Cables for a whole robot arm, in a bundle 18 mm thick, rise through a hollow reducer whose input shaft spins at up to 4,700 rpm around them, and this part must keep them from touching it. Measured from the reducer's output face, the slow output has a 29 mm bore from 3 mm above to about 14 mm below, the fast input, also of 29 mm bore, runs from 35 to 67.5 mm below, and the plate bolted on top leaves a recess 42 mm wide and 4.8 mm high under a 29 mm opening. It has to turn with the output, stay put for life in a dry, greased surrounding, and be made 1,500 times a year.

The sleeve is held by the slow output only and must hang free inside the fast input. Its tube is 28 mm outside, which leaves 0.5 mm all round the spinning shaft, and 25 mm inside, which gives the 18 mm bundle room to twist.

Over 7.5 mm near the top it swells to 29.09 mm and presses into the output's bore. A press fit in plastic can relax, so a 33 mm head, 1.5 mm thick, rests on the output's rim. The plate above traps it with 0.3 mm to spare, and the sleeve can't drop or climb.

At 75 mm long it passes the input's lower end by 3 mm, so cables leaving it don't meet a turning edge. Acetal is slippery and doesn't mind the grease. The sleeve is turned from tube, with its corners chamfered for the cables' sake.

The model, in OpenSCAD:

```openscad
// J1 sleeve. z = 0 is its lower end, 70.5 mm below the reducer's output face, and the head is at the top.

$fn = 96;

lead = 0.5;
edge = 0.9;       // chamfer at the top of the bore
ramp = 1.5;       // small steps are ramps

unit_bore = 29;   // bore of the reducer's input shaft
tube = 28;
bore = 25;
length = 75;

fit = unit_bore + 0.09;
head = unit_bore + 4;
fit_z = length - 9;
head_z = length - 1.5;

// The half section (r, z); outer corners are chamfered.
section = [
    [bore / 2 + lead, 0],
    [tube / 2 - lead, 0],
    [tube / 2, lead],
    [tube / 2, fit_z - ramp],
    [fit / 2, fit_z],
    [fit / 2, head_z],
    [head / 2 - lead, head_z],
    [head / 2, head_z + lead],
    [head / 2, length - lead],
    [head / 2 - lead, length],
    [bore / 2 + edge, length],
    [bore / 2, length - edge],
    [bore / 2, lead]
];

// A liner that turns with a hollow reducer's output and keeps the harness off its input shaft.
module sleeve() {
    rotate_extrude()
        polygon(section);
}

sleeve();
```
